- A truck sets empty plastic pallets on two parallel chains. If a pallet lies up to 70 mm aside, one edge misses its chain. This part carries that edge until a returning carriage pushes the pallet back to the middle. Only then do the chains pull it along.
- Datum: the chain's centre line and its top.
- The misplaced edge ends up to 32 mm inboard of the chain's centre.
- An upright plate runs beside the chain. Its inboard face is 23 mm from the centre, and its top edge 12 mm below the chain's top.
- The chain's end wheels are 1,445.5 mm apart.
- A pallet that lies properly must still rest on the chain.
- Load: half of a 25 kg pallet, set down by truck. 24 pieces a year.

The edge needs a smooth, long ledge just inboard of the plate. A 30 x 30 x 3 square tube, welded along the plate, gives a support with 18 mm of flat top, from 29 to 47 mm inboard of the chain's centre. The misplaced pallet covers at least 15 mm of it. Its rounded corners don't cut into plastic as the pallet slides.

Its top lies 0.5 mm below the chain's, so a pallet in its right place rests on the chain and still gets its drive. One that misses hardly tilts. The tube overlaps the plate by 19 mm in height, enough for a weld below the plate's edge.

About 125 N on a tube held along its length is no load to speak of, so S235 will do. It is sawn to 1,295.5 mm, which ends it 75 mm short of each end wheel's centre.

The part in build123d (millimetres):

```python
"""Pallet skid. It carries the edge of a pallet that is laid beside its chain.

Drawn along z from one sawn end, with y up. Its middle line lies 38 inboard of the chain's centre and 15.5 below the chain's top.
"""

from collections import namedtuple
from build123d import *

X, Y, Z = Vector(1, 0, 0), Vector(0, 1, 0), Vector(0, 0, 1)
UNDER = (Align.CENTER, Align.CENTER, Align.MAX)
Deck = namedtuple("Deck", "length half tail heads")  # heads: 1 where the idlers' bolts go in from outside
FEED = Deck(1445.5, 562, 115, -1)
STRIP_SET = 75
SKID = (30, 30, 3)


def at(x=0, y=0, z=0, up=Z, along=None):
    """A place: the piece's own z points along up, its own x along along."""
    if along is None:
        along = Y if abs(up.X) > 0.9 else X
    return Location(Plane((x, y, z), x_dir=along, z_dir=up))


def hollow(section):
    w, h, wall = section
    with BuildSketch() as profile:
        RectangleRounded(w, h, 2 * wall)
        RectangleRounded(w - 2 * wall, h - 2 * wall, wall, mode=Mode.SUBTRACT)
    return profile.sketch


def drill(d, depth, mouths):
    """In a part: holes, each from its mouth down its own z."""
    with Locations(*mouths):
        Cylinder(d / 2, depth, align=UNDER, mode=Mode.SUBTRACT)


section = SKID
length = FEED.length - 2 * STRIP_SET
start = 0
end = 0
tapped = ()

spare = section[0] if start or end else 0
with BuildPart() as piece:
    extrude(Pos(0, 0, -spare) * hollow(section), amount=length + 2 * spare)
    if spare:
        split(bisect_by=Plane((0, 0, 0), z_dir=Z.rotate(Axis.Y, -start)), keep=Keep.TOP)
        split(bisect_by=Plane((0, 0, length), z_dir=Z.rotate(Axis.Y, -end)), keep=Keep.BOTTOM)
    if tapped:
        drill(4, 2 * section[2], [at(x, section[1] / 2, z, Y) for x, z in tapped])

result = piece.part
```
